Along the top rear edge of a cutting bridge, one bar has to carry two clear guards and stiffen a 3 mm sheet trough that lies against its back; 30 bridges are built a year. It spans 5,466 mm between two 80 × 80 mm end pieces, with about 1 kN spread along it, its own weight included. Measured from its left end, the guards' M5 hand knobs enter from above at 210, 1,270, 4,196 and 5,256 mm, 10 mm behind the middle, and reach 7 mm below the top; a small radio receiver takes two M4 screws at 2,277.5 and 2,338.5 mm, 13 mm behind the middle. Two rubber plugs for 21 mm holes sit in the top, on its middle line, at 33 and 5,428 mm.

A light load on a long span calls for a closed section. I use 80 × 80 × 5 steel tube, which matches the end pieces, sawn to 5,466. With hinged ends, 1 kN spread over it gives a moment of 1,000 × 5,466 / 8 = 0.68 kN m and about 20 MPa. The trough, welded to the flat back, stiffens it further.

The guards come off often, and the tube's inside can't be reached. So the knobs screw straight into the top wall: 5 mm of thread for M5, with the knob's tip 2 mm through. The receiver's two M4 holes are tapped in the same wall.

There are also two plain 21 mm holes in the top, one near each end, for the rubber plugs. All holes are made in one jig, because four knobs must find their places along five metres. The bar is painted after welding.

The part in CadQuery (millimetres):

```python
"""Rear bar, drawn where it stands in the machine.

Its left end is at x = -308, its middle at y = 325 with the back toward +y, and its top at z = 1465.
"""

import cadquery as cq

LEFT_X, RIGHT_X = -320, 5170  # inner faces of the end plates
BRIDGE_TOP = 1465
REAR_BAR, REAR_BAR_Y = (80, 80, 5), 325
BAR_Z, BAR_END_T = BRIDGE_TOP - 40, 12
BAR_SPAN = (LEFT_X + BAR_END_T, RIGHT_X - BAR_END_T)
PLUG_X, PLUG_D = (-275, 5120), 21
GUARD_L = 1500
GUARD_X = (LEFT_X + 2, RIGHT_X - 2 - GUARD_L)
GUARD_KNOBS = [(x + GUARD_L / 2 + s * 530, 335) for x in GUARD_X for s in (-1, 1)]
KNOB_D = 5
LUG_REACH = 8
RECEIVER_L = 45
RECEIVER_SCREWS = [(2000 + s * (RECEIVER_L / 2 + LUG_REACH), 338) for s in (-1, 1)]
RECEIVER_SCREW_D = 4


def tube(section, ends, at):
    """A length of hollow section; steel has outer corners of twice the wall."""
    w, h, wall = section
    length = ends[1] - ends[0]
    start = cq.Workplane("YZ", origin=(ends[0], *at))
    outside = start.rect(w, h).extrude(length).edges("|X").fillet(2 * wall)
    inside = start.rect(w - 2 * wall, h - 2 * wall).extrude(length).edges("|X").fillet(wall)
    return outside.cut(inside)


drill_depth = 2 * REAR_BAR[2]  # through the top wall only

result = (
    tube(REAR_BAR, BAR_SPAN, (REAR_BAR_Y, BAR_Z))
    .copyWorkplane(cq.Workplane("XY", origin=(0, 0, BRIDGE_TOP)))
    .pushPoints(GUARD_KNOBS)
    .hole(KNOB_D, drill_depth)
    .pushPoints([(x, REAR_BAR_Y) for x in PLUG_X])
    .hole(PLUG_D, drill_depth)
    .pushPoints(RECEIVER_SCREWS)
    .hole(RECEIVER_SCREW_D, drill_depth)
)
```
